- Housing on a valve body that guides the stem and carries the handle's thread. It is outside the vacuum.
- Datum: valve body's face, 19 mm wide and 22 mm high, outward positive. The bonnet is welded to it for life.
- Spigot on that face: 10.7 diameter, up to +1.5. Round it the face has a recess of 15.5 diameter, which the bonnet must span.
- Bellows inside: 10.3 outside, from 1.5 to 25.5.
- Stem: 10.7 collar ending at 27.0 when shut, to be stopped after 1.5 of lift. Beyond it is a hexagon 6.9 across flats to 33.5, which must not turn.
- Drive nut: thread 14 x 1, from 22 to 32 when shut; it moves out 1.8.
- Some users add a 16 x 1 panel nut between 5 and 13.
- Thrust 2,040 N; use to 150 °C.
- 200 a year.

A long turned sleeve does all the jobs in line. It is 316L, so that it welds cleanly to the body, and 33 mm long.

The 10.8 bore fits the spigot and leaves 0.25 round the bellows. It ends at 28.5, and that shoulder stops the stem's collar after 1.5. The last 4.5 mm is a broached hexagon, 7.0 across flats, which keeps the stem from turning at every lift.

The 14 x 1 thread runs from 17 to the end, so more than eight turns stay engaged with the valve open. At its root the wall has about 36 mm², and 2,040 N makes 56 MPa.

The foot is 18.5 across: it lands on the face 1.5 mm wide all round the recess, and stays inside the face's 19 mm width. The panel thread starts 5 mm up, away from the weld's heat. A 13.8 waist separates the two threads.

The part in OpenSCAD (millimetres):

```openscad
// Bonnet.

$fn = 96;
eps = 0.01;

STROKE = 1.5;
BELLOWS_L = 24;
BONNET_BORE = 10.8;
GUIDE_AF = 7;
SPIGOT_L = 1.5;
COLLAR_T = 1.5;
COLLAR_Z = SPIGOT_L + BELLOWS_L;
KEY_Z = COLLAR_Z + COLLAR_T;
BONNET_L = 33;
BONNET_DEPTH = KEY_Z + STROKE;
ROOT_D = 18.5;
ROOT_LAND = 0.6;
ROOT_L = 2.6;
NECK_D = 14.6;
PANEL_THREAD = 16;
PANEL_FROM = 5;
PANEL_TO = 13;
WAIST_D = 13.8;
DRIVE_THREAD = 14;  // self-locking; eight turns or more stay engaged
DRIVE_FROM = 17;

// A solid of revolution about z, from [diameter, z] corners.
module turned(outline) {
    rotate_extrude()
        polygon([for (p = outline) [p[0] / 2, p[1]]]);
}

BONNET = [
    [DRIVE_THREAD - 1.4, BONNET_L],
    [DRIVE_THREAD, BONNET_L - 0.7],
    [DRIVE_THREAD, DRIVE_FROM],
    [WAIST_D, DRIVE_FROM - 0.3],
    [WAIST_D, PANEL_TO],
    [NECK_D, PANEL_TO],
    [PANEL_THREAD, PANEL_TO - 0.7],
    [PANEL_THREAD, PANEL_FROM + 1],
    [NECK_D, PANEL_FROM - 0.2],
    [NECK_D, ROOT_L],
    [ROOT_D, ROOT_LAND],
    [ROOT_D, 0]
];

module bonnet() {
    difference() {
        turned(concat([[0, 0], [0, BONNET_L]], BONNET));
        translate([0, 0, -eps])
            cylinder(d = BONNET_BORE, h = BONNET_DEPTH + eps);
        translate([0, 0, -eps])
            cylinder(r = GUIDE_AF / 2 / cos(30), h = BONNET_L + 2 * eps, $fn = 6);
    }
}

bonnet();
```
